Two brush rollers lie end to end under the nose of a pool robot and need a common bearing post in the middle. One per machine, 20,000 a year, in pool water.

Use the rollers' axis as datum. A 6 mm stainless pin, knurled at mid-length, carries both rollers, which turn on its ends. Their 72 mm end discs face each other across a gap of only 5 mm. From 5.8 mm either side of the middle, their brushes sweep a radius of 49.2. The chassis' flat underside is 25.9 below the axis and takes two ST 3.5 screws, 64.5 and 79.5 behind it. Ahead of that the chassis forms an arch of radius 52 around the axis. It rises behind the axis and ends 27 behind and 44 above it; from there forward the chassis is open. The pool floor is 47.9 below the axis; stay well clear of it.

If the machine is set down on a ledge, the pin may take half its weight, 51 N upward. Otherwise it carries the ends of rollers weighing 0.7 kg together.

Only 5 mm separate the discs, so the post is a blade 4.4 thick at its foot, which leaves 0.3 mm at each side. Its draft thins it to 3.9 at the pin and 3.1 at the top. Glass-filled PBT is stiff at that thickness and keeps its size in water. The pin is pressed into a 5.96 mm hole.

The blade fills the space up to the arch, following it with 0.2 mm of gap. An upward knock closes that gap at the arch's front end, 27 mm behind the axis, and passes into the chassis there, 32 degrees off the vertical. The screws then hold about 25 N sideways, but don't carry the 51 N on a 64 mm lever.

Behind the blade runs a sole, 16 wide and 3 thick, screwed flat to the underside. Where it narrows into the blade, a keel 5 mm deep stiffens it against the hanging rollers. The keel ends 14 mm above the pool floor.

The piece parts at its sole, and one slide forms the hole for the pin.

CAD program (CadQuery, mm):

```python
"""Roller support, drawn in its place in the machine: x = 0 is the middle, y points forward, z up from the pool floor. The rollers' axis lies at y = 151.4, z = 47.9."""

from math import cos, pi, radians, sin, tan
import cadquery as cq

CLEAR_M = 3.9
TOOTH_PITCH = 7.55
BIG_TEETH = 61
CARCASS_OUT = 2
RIB_H = 2.5
BIG_R = BIG_TEETH * TOOTH_PITCH / (2 * pi)
BIG = (137.5, BIG_R + CARCASS_OUT + RIB_H)


def polar(radius, angle, about=(0, 0)):
    return about[0] + radius * cos(radians(angle)), about[1] + radius * sin(radians(angle))


MODULE = 1.5
INNER_TEETH = 66
ROLLER_TEETH = 22
TO_ROLLER = 295
ROLLER = polar(MODULE * (INNER_TEETH - ROLLER_TEETH) / 2, TO_ROLLER, BIG)
PIN_D = 6
WELL_R = 52
FLOOR_Z = 22
BAY_BACK = 124
SUPPORT_YS = (72, 87)


def slope(angle):
    return tan(radians(angle))


ACROSS = "YZ"  # outlines in (y, z), levels in x


def roller_well(grow=0):
    """The arch over the rollers, open below and in front."""
    r = WELL_R + grow
    a, b = polar(r, 177, ROLLER), polar(r, 91, ROLLER)
    return (
        cq.Workplane(ACROSS)
        .moveTo(*a)
        .threePointArc(polar(r, 135, ROLLER), b)
        .lineTo(260, b[1] + (260 - b[0]) * slope(1))
        .lineTo(260, 0)
        .lineTo(a[0] - a[1] * slope(3), 0)
        .close()
        .extrude(160, both=True)
    )


y, z = ROLLER

# a blade that bears on the arch of the chassis, and a sole with a keel
outline = (
    cq.Workplane(ACROSS)
    .polyline([(y - 60, FLOOR_Z - 3), (y - 60, z + 45), (BAY_BACK, z + 45), (y + 11, z + 8), (y + 12, FLOOR_Z - 3)])
    .close()
    .extrude(5, both=True)
    .edges(cq.selectors.NearestToPointSelector((0, y + 11, z + 8)))
    .fillet(10)
)
blade = (
    cq.Workplane("XY", origin=(0, y - 23, FLOOR_Z - 3))
    .rect(4.4, 74)
    .extrude(z + WELL_R - (FLOOR_Z - 3), taper=0.5)
    .intersect(outline)
    .intersect(roller_well(-0.2))
)
sole = (
    cq.Workplane("XY", origin=(0, 0, FLOOR_Z - 3))
    .polyline([
        (-8, SUPPORT_YS[0] - 7), (8, SUPPORT_YS[0] - 7), (8, y - 52),
        (1.5, y - 42), (-1.5, y - 42), (-8, y - 52),
    ])
    .close()
    .extrude(3)
    .edges("|Z").edges("<Y")
    .fillet(3)
)
keel_back, keel_front = SUPPORT_YS[1] + 4.5, y - 36
keel = (
    cq.Workplane(cq.Plane((0, (keel_back + keel_front) / 2, FLOOR_Z - 3), (1, 0, 0), (0, 0, -1)))
    .rect(3.2, keel_front - keel_back)
    .extrude(5, taper=3)
)
pin_hole = cq.Workplane(ACROSS).center(*ROLLER).circle((PIN_D - 0.04) / 2).extrude(5, both=True)
screw_holes = (
    cq.Workplane("XY", origin=(0, 0, FLOOR_Z - 3))
    .pushPoints([(0, support_y) for support_y in SUPPORT_YS])
    .circle(CLEAR_M / 2)
    .extrude(3)
)

result = blade.union(sole).union(keel).cut(pin_hole).cut(screw_holes)
```
